In an oil-filled drive gearbox, this ring keeps a helical gear at its distance above a taper roller bearing, on a 25 mm shaft that turns at up to 750 rpm. The bearing's inner ring ends 12.25 mm below the gear's face, its end face is 35 mm across and the roller cage begins just outside that; a shim with a 42 mm hole surrounds the place. The gear's keyway, 8 mm wide, opens in its lower face and reaches 15.8 mm from the axis. When the bevel pinion's thrust pulls the shaft down, it passes from the gear through this ring to the bearing; 6 kN is allowed for it, and 60 rings are needed a year.

Length and bore follow from the neighbours, which leaves the wall to choose. The outside must stay under 35 mm, or the ring would rub on the roller cage. I take 31 mm, which keeps 2 mm away from that edge.

The bore is 25.2 mm, so the ring slides over the shaft and lets its two end faces do the locating. Inside the 0.4 mm chamfers, each face has 185 mm². The gear's keyway takes 17 mm² of contact from the upper one, so 6 kN presses there with 36 MPa. Plain C45 carries that without hardening.

The ring is turned from bar, with its end faces square to the bore because they set how true the gear runs. It is only oiled, as it works in the gearbox oil.

The model, in FreeCAD:

```python
"""Gear spacer."""

import FreeCAD as App
import Part
from FreeCAD import Vector

TAPER = {"30205": (25, 52, 16.25, 15, 13), "30206": (30, 62, 17.25, 16, 14)}  # bore, outside, width, cone, cup
HELICAL_Z = 254
UPPER_CUP_Z = 243

PINION_BEARING = TAPER["30205"]


def sleeve(bore, outside, length):
    tube = Part.makeCylinder(outside / 2, length).cut(Part.makeCylinder(bore / 2, length))
    rims = [e for e in tube.Edges if isinstance(e.Curve, Part.Circle)]
    return tube.makeChamfer(0.4, rims)


UPPER_CONE_Z = (UPPER_CUP_Z - PINION_BEARING[2], UPPER_CUP_Z - PINION_BEARING[2] + PINION_BEARING[3])
GEAR_SPACER = sleeve(25.2, 31, HELICAL_Z - UPPER_CONE_Z[1])

result = GEAR_SPACER
Part.show(result)
```
